The three windings of a 250 VA control transformer are wound on one former, which drops over the core's 58 x 32 mm tongue, between yokes 48 mm apart and outer legs 64 mm apart, and insulates the coil from the earthed core at a 2.5 kV test. The windings with their edge tapes need 44.5 mm of width and build up 13.7 mm a side in the core's windows, to 92.9 x 62.5 mm overall, where a 0.55 mm wrap covers them and the former's rims. From the tongue's centre, the sleeved wire ends rise at x = 33.9, y = -15 and 5 (inner primary), x = 37.9, y = -5 and 15 (outer primary), both in 1.5 mm sleeves, and at x = -42.6, y = -15 and 5 (secondary, 2 mm sleeves); the coil is varnished, reaches 120 °C, and 40,000 are needed a year.

Winding width, coil build and insulation compete for one core window, so every wall is thin. PA6-GF30 V0 is injection moulded: the glass stiffens the flanges, and the grade is flame-retardant.

- **Tube:** 62.5 less two builds of 13.7 mm leaves 35.1 mm outside. The bore is 58.5 x 32.5 mm at mid-height and opens at 0.5° to 58.9 x 32.9 mm, so each mould half draws its own core. The wall is thinnest at its corners, 1.1 mm under the end turns: 2.5/1.1 = 2.3 kV/mm at test.
- **Flanges:** 1.4 mm thick in a height of 47.5 mm, which leaves 44.7 mm for winding. At 1.6 mm only 44.3 mm would remain, too little. They thin slightly toward the long sides, where two slides draw out of the winding bay.
- **Slots:** six, 3 mm wide, in the upper flange. Each starts at its own wire's place and runs out through the rim, so a sleeved end is laid in sideways, not threaded.

The model, in build123d:

```python
"""Bobbin."""

from math import radians, tan
from build123d import *

DRAFT = 0.5
SLOPE = tan(radians(DRAFT))
SIDES = (-1, 1)
UP = (Align.CENTER, Align.CENTER, Align.MIN)
CORE_W = 96
STACK = 58
LEG = CORE_W / 6
TONGUE = CORE_W / 3
BOBBIN_H, FLANGE_T, BORE_PLAY = 47.5, 1.4, 0.5
WINDING_H = BOBBIN_H - 2 * FLANGE_T
TUBE_L, TUBE_W, TUBE_R = 61.8, 35.1, 1.5
LEAD_SLOT = 3
LEAD_YS = (-15, -5, 5, 15)
SLOT_ROOT = 2.2
LEAD_OUTS = {"H1": ("Inner primary", 1, 0), "H3": ("Outer primary", 1, 1), "H2": ("Inner primary", 1, 2), "H4": ("Outer primary", 1, 3),
             "X1": ("Secondary", -1, 0), "X2": ("Secondary", -1, 2)}
LAYERS = {"Inner primary": 3.1, "Layer insulation": 0.1, "Outer primary": 3.1, "Barrier": 0.5, "Secondary": 5.65, "Outer wrap": 0.5}
SIDE_BOW, END_BULGE = 1.1, 1.25  # the layers bow in the core's windows, and more at the coil's ends, where the leads cross them


def pad(spots, size, height, z=0, mode=Mode.ADD):
    """A drafted pad or pocket at each spot, up or down from z; size is a diameter or (length, width)."""
    root = Plane.XY.offset(z)
    with BuildPart() as pads:
        with BuildSketch(root):
            with Locations(*spots):
                Rectangle(*size) if isinstance(size, tuple) else Circle(size / 2)
        extrude(amount=abs(height), taper=DRAFT)
        if height < 0:
            mirror(about=root, mode=Mode.REPLACE)
    add(pads.part, mode=mode)


def build_under(layer):
    """The coil's build beneath that layer."""
    return sum(list(LAYERS.values())[:list(LAYERS).index(layer)])


def coil_outline(build):
    """Length, width and corner radius of the coil at that build."""
    return TUBE_L + 2 * END_BULGE * build, TUBE_W + 2 * SIDE_BOW * build, TUBE_R + build


def slot_root(layer):
    """Where the flange's slot for that winding's end begins."""
    return coil_outline(build_under(layer))[0] / 2 + SLOT_ROOT


def winding_bay():
    """The room between the flanges, which opens toward both slides of the mould."""
    root, rim = WINDING_H / 2, WINDING_H / 2 + SLOPE * CORE_W
    with BuildPart() as room:
        with BuildSketch(Plane.YZ):
            Polygon((0, -root), (CORE_W, -rim), (CORE_W, rim), (0, root), align=None)
            mirror(about=Plane.YZ)
        extrude(amount=CORE_W, both=True)
    return room.part


length, width, radius = coil_outline(build_under("Outer wrap"))
corner = TUBE_L / 2 - SLOPE * TUBE_W / 2
with BuildPart() as bobbin:
    with BuildSketch():
        RectangleRounded(length, width, radius)
    extrude(amount=BOBBIN_H / 2, both=True)
    add(winding_bay(), mode=Mode.SUBTRACT)
    with BuildSketch() as tube:
        Polygon((TUBE_L / 2, 0), (corner, TUBE_W / 2), (-corner, TUBE_W / 2), (-TUBE_L / 2, 0), (-corner, -TUBE_W / 2), (corner, -TUBE_W / 2), align=None)
        fillet([v for v in tube.vertices() if abs(v.Y) > 1], TUBE_R)
    extrude(amount=BOBBIN_H / 2, both=True)
    mouth = BORE_PLAY + SLOPE * BOBBIN_H
    for s in SIDES:
        pad([(0, 0)], (STACK + mouth, TONGUE + mouth), -s * BOBBIN_H / 2, s * BOBBIN_H / 2, Mode.SUBTRACT)
    with Locations(*[(s * (slot_root(layer) + LEG / 2), LEAD_YS[i], WINDING_H / 2) for layer, s, i in LEAD_OUTS.values()]):
        Box(LEG, LEAD_SLOT, FLANGE_T, align=UP, mode=Mode.SUBTRACT)

result = bobbin.part
```
